In a small 12 V motor, two carbon brushes press on a commutator 9 mm across. Each needs a holder that guides it, backs its spring and joins it to the supply. Distances count from the motor's axis, heights from the flat plastic floor under the holder.

- The brush is 4 x 4 mm with 0.3 mm chamfers along its edges. It lies on the floor and slides toward the axis as it wears. New, its back end is at 10.5 mm.
- A 0.8 mm copper braid rises from its top at 9.2 mm and is soldered to the holder's outside.
- The spring, 3 mm across and 3.5 mm long as fitted, pushes with 1.5 N.
- Brush and spring go in from the axis side, once the holder is fixed.
- Two 1.5 mm plastic pegs stand at 9.5 mm, 4.8 mm to either side; their heads are formed hot.
- The housing's wall begins at 15.4 mm.
- Supply leads are soldered on top; current is 5 A.
- 100,000 a year.

The floor already guides the brush from below, so the holder only has to add two sides, a roof and a back. One strip of 0.3 mm brass bent to a hat section gives all of these. Brass carries the 5 A and takes solder, and at 100,000 a year a stamping tool pays.

The channel is 4.15 mm wide and high inside, 0.15 mm more than the brush. Its inner bends have a radius of 0.3 mm, which the brush's chamfers clear. It starts 5.5 mm from the axis, 1 mm off the commutator.

A slot 1.2 mm wide runs in the roof from the open front to 10.8 mm. Through it the braid enters with the brush and then follows the wear.

At the back a tab 3.4 mm wide bends down from the roof, with its inner face at 14 mm, where the spring ends. The spring bends it with 1.5 N x 2.3 mm, or 68 MPa on 3.4 x 0.3 mm, which is low for rolled brass.

The feet reach 6.6 mm to each side and have 1.6 mm holes for the pegs.

The model, in CadQuery:

```python
"""Brush cage. A hat section along x, which counts from the motor's axis; the tab at its back seats the spring.
Spring and brush slide in from the front once it is staked."""

import cadquery as cq

CAGE_SLOT = (10.8, 1.2)
CAGE_T, CAGE_IN, CAGE_X, CAGE_BACK, CAGE_FOOT, CAGE_TAB = 0.3, 4.15, (5.5, 13.2), 14, 6.6, 3.4
PEGS = [(9.5, 4.8), (9.5, -4.8)]
PEG_D = 1.5

side, top, bend = CAGE_IN / 2, CAGE_IN + CAGE_T, CAGE_T  # inner faces, upper face, inner bend radius

hat = (
    cq.Workplane("YZ", origin=(CAGE_X[0], 0, 0))
    .polyline([
        (-CAGE_FOOT, 0), (-side, 0), (-side, CAGE_IN), (side, CAGE_IN), (side, 0), (CAGE_FOOT, 0),
        (CAGE_FOOT, CAGE_T), (side + CAGE_T, CAGE_T), (side + CAGE_T, top),
        (-side - CAGE_T, top), (-side - CAGE_T, CAGE_T), (-CAGE_FOOT, CAGE_T),
    ])
    .close()
    .extrude(CAGE_X[1] - CAGE_X[0])
)
hat = (
    hat.edges("|X and (not (<Z or >Z))")
    .filter(lambda e: abs(e.Center().y) < CAGE_IN)
    .fillet(bend)
)
hat = (
    hat.edges("|X and (<Z or >Z)")
    .filter(lambda e: abs(e.Center().y) < CAGE_IN)
    .fillet(bend + CAGE_T)
)

tab = (
    cq.Workplane("XZ")
    .polyline([
        (CAGE_X[1], CAGE_IN), (CAGE_X[1], top), (CAGE_BACK + CAGE_T, top),
        (CAGE_BACK + CAGE_T, CAGE_T), (CAGE_BACK, CAGE_T), (CAGE_BACK, CAGE_IN),
    ])
    .close()
    .extrude(CAGE_TAB / 2, both=True)
)
tab = tab.edges("|Y").edges(cq.selectors.NearestToPointSelector((CAGE_BACK, 0, CAGE_IN))).fillet(bend)
tab = tab.edges("|Y and >X and >Z").fillet(bend + CAGE_T)

peg_holes = cq.Workplane("XY").pushPoints(PEGS).circle((PEG_D + 0.1) / 2).extrude(CAGE_T)
slot = cq.Workplane("XY").box(*CAGE_SLOT, 2 * CAGE_IN, centered=(False, True, False))

result = hat.union(tab).cut(peg_holes).cut(slot)
```
